- The tool of a 40 kHz ultrasonic head that spot-welds plastic trim.
- Datum: the joint face against the converter's nose, which is 20 mm across. An M8 stud enters 10 mm.
- The converter gives 9 µm peak to peak; the weld face needs at least 35 µm. Nothing else amplifies between them.
- It must reach the floor of a recess 16 mm wide and 20 mm deep, and leave a patterned spot.
- Thrust: up to 603 N along the axis.
- Fitted and removed by hand with a spanner, while the nose is held by another.
- Length: 120 mm at most, to keep the head within its limit.
- 400 a year; each is trimmed to frequency before sale.

The gain must be at least 3.9, so the horn goes from a heavy rear half to a slim front. I turn it from 7075, which is light, loses little energy and is hard enough for plastics.

A 25 mm neck widens to a 45 mm barrel, which ends at 38 mm; a 15 mm radius then leads down to the 14 mm tip. I estimate a gain of 4.5, or 40 µm, still to be measured. The radius and the polish keep stress low where the section changes. The tip is straight for 23 mm, which clears the recess.

The horn is a half wave, 76 mm long in this shape. A 9 mm bore in the tip, 12 mm deep, tunes it. Six notches, 3 mm wide and 0.8 mm deep, pattern the ring that is left.

The M8 thread is 12 mm deep; the stud is seated in it before the horn goes on. Three 4 mm holes in the neck take a pin spanner.

The part in FreeCAD (millimetres):

```python
"""Horn."""

import math
import FreeCAD as App
import Part
from FreeCAD import Vector

M8 = (8, 1.25, 6.8)
POINT = math.tan(math.radians(31))  # length of a drill's point for each mm of its radius
LEAD = 0.5  # lead-in chamfer
JOINT_TAP = 12
JOINT_DRILL = 14.5
HORN_L = 76
NECK_D, NECK_L, BARREL_D, BARREL_AT, BARREL_END, BARREL_EDGE = 25, 10, 45, 19, 36.5, 1.5
TIP_D, BLEND_R, NECK_R = 14, 15, 1.5
BLEND_END = BARREL_END + BARREL_EDGE + math.sqrt(BLEND_R**2 - (BLEND_R - (BARREL_D - TIP_D) / 2 + BARREL_EDGE) ** 2)
TIP_BORE, TIP_BORE_L = 9, 12  # its depth tunes the horn
TIP_NOTCHES, TIP_NOTCH_W, TIP_NOTCH_DEEP = 6, 3, 0.8  # the pattern of the weld face
SPANNER_HOLES, SPANNER_D, SPANNER_AT, SPANNER_DEEP = 3, 4, 5, 2.5
CLEAR = 1  # how far the hole cutters stand out of the metal
ORIGIN, UP = Vector(0, 0, 0), Vector(0, 0, 1)


def bore(origin, inward, d, depth):
    """A cutter for a flat-ended hole, from a place on a face into the metal."""
    return Part.makeCylinder(d / 2, depth + CLEAR, origin - inward * CLEAR, inward)


def drilled_hole(origin, inward, d, depth):
    """A cutter for a blind hole that ends in the drill's point."""
    point = Part.makeCone(d / 2, 0, d / 2 * POINT, origin + inward * depth, inward)
    return bore(origin, inward, d, depth).fuse(point)


def tapped_hole(origin, inward, thread, length, drilled):
    """A cutter for a blind tapped hole."""
    return bore(origin, inward, thread[0], length).fuse(drilled_hole(origin, inward, thread[2], drilled))


neck, barrel, tip = NECK_D / 2, BARREL_D / 2, TIP_D / 2

# the fillet between the neck and the cone
turn = math.atan2(barrel - neck, BARREL_AT - NECK_L)
trim = NECK_R * math.tan(turn / 2)
neck_start = Vector(neck, 0, NECK_L - trim)
neck_mid = Vector(neck + NECK_R * (1 - math.cos(turn / 2)), 0, NECK_L - trim + NECK_R * math.sin(turn / 2))
neck_end = Vector(neck + trim * math.sin(turn), 0, NECK_L + trim * math.cos(turn))

# the blend from the barrel to the tip
blend_start = Vector(barrel - BARREL_EDGE, 0, BARREL_END + BARREL_EDGE)
sweep = math.asin((BLEND_END - blend_start.z) / BLEND_R)
blend_mid = Vector(tip + BLEND_R * (1 - math.cos(sweep / 2)), 0, BLEND_END - BLEND_R * math.sin(sweep / 2))
blend_end = Vector(tip, 0, BLEND_END)

back = Part.makePolygon([
    blend_end,
    Vector(tip, 0, HORN_L - LEAD),
    Vector(tip - LEAD, 0, HORN_L),
    Vector(0, 0, HORN_L),
    Vector(0, 0, 0),
    Vector(neck - LEAD, 0, 0),
    Vector(neck, 0, LEAD),
    neck_start,
])
front = Part.makePolygon([
    neck_end,
    Vector(barrel, 0, BARREL_AT),
    Vector(barrel, 0, BARREL_END),
    blend_start,
])
neck_arc = Part.Arc(neck_start, neck_mid, neck_end).toShape()
blend_arc = Part.Arc(blend_start, blend_mid, blend_end).toShape()
half = Part.Face(Part.Wire(back.Edges + [neck_arc] + front.Edges + [blend_arc]))
horn = half.revolve(ORIGIN, UP, 360)

horn = horn.cut(tapped_hole(ORIGIN, UP, M8, JOINT_TAP, JOINT_DRILL))

spanner_hole = drilled_hole(Vector(0, neck, SPANNER_AT), Vector(0, -1, 0), SPANNER_D, SPANNER_DEEP)
for k in range(SPANNER_HOLES):
    horn = horn.cut(spanner_hole.rotated(ORIGIN, UP, k * 360 / SPANNER_HOLES))

horn = horn.cut(drilled_hole(Vector(0, 0, HORN_L), Vector(0, 0, -1), TIP_BORE, TIP_BORE_L))

notch = Part.makeBox(2 * TIP_D, TIP_NOTCH_W, TIP_NOTCH_DEEP,
                     Vector(-TIP_D, -TIP_NOTCH_W / 2, HORN_L - TIP_NOTCH_DEEP))
for k in range(TIP_NOTCHES // 2):
    horn = horn.cut(notch.rotated(ORIGIN, UP, k * 360 / TIP_NOTCHES))

result = horn.removeSplitter()
Part.show(result)
```
